Below-knee leg, socket end: we need the flange that gives the socket a standard male pyramid. Take the pyramid's neck as z = 0.

- The pyramid is 12 mm across its flats at the neck, 11 mm high and within 20 mm diameter; its four faces lean out by 14 degrees.
- Below the neck the receiver sits on an R25 dome, between 26.5 and 31 mm diameter. It grips the faces with four M8 set screws at 15 N m, about 9.4 kN each.
- On the socket side, four countersunk M6 on a 36 mm square pull the flange against steel spacers of 10 mm diameter.

Worst load is a stumble by a 125 kg wearer: 3.1 kN with 400 N m of bending. Sweat and rain reach it. 500 a year.

Set screws that press with 9.4 kN on small faces call for a hard, rust-resistant steel, so the plate is 420 stainless, quenched and tempered. Dome, pyramid and flange are one piece, which leaves no joint to work loose under 400 N m.

It starts as a turned disc. The four flanks are milled, and the rim is cut to a 51 mm square whose 7.5 mm corners are concentric with the screws.

The flange is 4.4 mm thick. The countersinks take 3.4 mm of that, so the heads lie flush beside the receiver. The dome ends at 36 mm diameter, 0.7 mm short of the countersinks. In a stumble each of the two screws on the pulled side carries 400 / 0.036 / 2 = 5.6 kN.

A 3 mm dish in the back removes metal under the dome, where the piece is thickest.

The part in build123d (millimetres):

```python
"""Pyramid plate."""

import math
from collections import namedtuple
from build123d import *

UP = (0, 0, 1)
DOWN = (0, 0, -1)
EDGE = 0.5  # lead-in chamfer
COARSE = {3: 0.5, 4: 0.7, 5: 0.8, 6: 1, 8: 1.25}
FINE = 1
POINT = 0.3  # length of a drill's point, in diameters
LEAD_SLOPE = 1 / 3
Bore = namedtuple("Bore", "at along d depth kind through sink pitch", defaults=("drill", False, 0, None))


def facing(at, way):
    """A place whose Z points along way."""
    return Plane(origin=at, z_dir=way).location


def outline(corners, plane=Plane.XY):
    """A sketch through corners (u, v); (u, v, r) is rounded by r, and (u, v, 0, r) is reached by an arc of radius r."""
    with BuildSketch(mode=Mode.PRIVATE) as sketch:
        with BuildLine():
            for a, b in zip((corners[-1], *corners), corners):
                RadiusArc(a[:2], b[:2], b[3]) if len(b) == 4 else Line(a[:2], b[:2])
        make_face()
        for u, v, radius in (c for c in corners if len(c) == 3):
            fillet(sketch.vertices().sort_by_distance((u, v, 0))[0], radius)
    return plane * sketch.sketch


def half_section(corners):
    """The sketch of a turned piece, through (radius, z)."""
    return outline(corners, Plane.XZ)


def side_view(corners):
    """A sketch through (y, z)."""
    return outline(corners, Plane.YZ)


def upward(sketch, z0, z1, mode=Mode.ADD):
    """Extrudes a plan from z0 to z1."""
    extrude(Pos(0, 0, z0) * sketch, z1 - z0, dir=UP, mode=mode)


def oblong(u0, u1, v0, v1, radius=0):
    return [(u, v, radius)[:3 if radius else 2] for u, v in ((u0, v0), (u1, v0), (u1, v1), (u0, v1))]


def pitch_of(bore):
    return bore.pitch or COARSE.get(bore.d, FINE)


def pilot_of(bore):
    """Diameter and depth of the hole that is drilled before tap or reamer."""
    if bore.kind == "tap":
        return round(bore.d - pitch_of(bore) + 0.01, 1), bore.depth + (0 if bore.through else 2 * pitch_of(bore))
    if bore.kind == "ream":
        return round(bore.d - (0.2 if bore.d <= 13 else 0.5), 1), bore.depth + (0 if bore.through else 0.6)
    return bore.d, bore.depth


def flat_floored(bore):
    return bore.kind == "flat" or bore.d >= 9.9 and not bore.through


def cut_bores(bores):
    """Cuts holes into the part that is being built."""
    for b in bores:
        d, depth = pilot_of(b)
        mouth = [(0, 0), (b.sink / 2, 0), (b.d / 2, (b.sink - b.d) / 2)] if b.sink else [(0, 0), (b.d / 2, 0)]
        if b.kind == "lead":
            mouth = [(0, 0), (b.d / 2 + b.depth * LEAD_SLOPE, 0)]
        pilot = [(d / 2, b.depth), (d / 2, depth)] if depth > b.depth else []
        tip = depth + (0 if b.through or flat_floored(b) else POINT * d)
        shape = Face(Wire.make_polygon([(r, 0, z) for r, z in mouth + [(b.d / 2, b.depth)] + pilot + [(0, tip)]]))
        add(facing(b.at, b.along) * Solid.revolve(shape, 360, Axis.Z), mode=Mode.SUBTRACT)


DOME_R = 25
DOME_D = 36
PYRAMID_D = 20
NECK = 12
PYRAMID_H = 11
FLANK = 14
DOME_DROP = math.sqrt(DOME_R ** 2 - (PYRAMID_D / 2) ** 2)
PLATE_W, PLATE_Z, PLATE_PITCH = 51, -10, 36  # four-hole plate: M6 on a 36 mm square
PLATE_PLAN = oblong(-PLATE_W / 2, PLATE_W / 2, -PLATE_W / 2, PLATE_W / 2, (PLATE_W - PLATE_PITCH) / 2)
PLATE_HOLES = [(x * PLATE_PITCH / 2, y * PLATE_PITCH / 2) for x in (-1, 1) for y in (-1, 1)]


def dome_z(d):
    return math.sqrt(DOME_R ** 2 - (d / 2) ** 2) - DOME_DROP


PYRAMID_TOP = [(DOME_D / 2, dome_z(DOME_D)), (PYRAMID_D / 2, 0, 0, -DOME_R), (PYRAMID_D / 2, PYRAMID_H - EDGE), (PYRAMID_D / 2 - EDGE, PYRAMID_H), (0, PYRAMID_H)]
PLATE_BLANK = [(0, PLATE_Z + 3), (11, PLATE_Z + 3, 2), (15, PLATE_Z), (34, PLATE_Z), (34, dome_z(DOME_D)), *PYRAMID_TOP]
PLATE_BORES = [Bore((x, y, dome_z(DOME_D)), DOWN, 6.6, 5, through=True, sink=13.44) for x, y in PLATE_HOLES]


def cut_flanks(place=Location()):
    lean = (PYRAMID_H + 1) * math.tan(math.radians(FLANK))
    for k in range(4):
        flank = place * Rot(0, 0, 90 * k) * side_view([(NECK / 2, 0), (NECK, 0), (NECK, PYRAMID_H + 1), (NECK / 2 + lean, PYRAMID_H + 1)])
        extrude(flank, NECK, both=True, mode=Mode.SUBTRACT)


with BuildPart() as plate:
    revolve(half_section(PLATE_BLANK))
    upward(outline(PLATE_PLAN), PLATE_Z, PYRAMID_H, Mode.INTERSECT)
    cut_flanks()
    cut_bores(PLATE_BORES)

result = plate.part
```
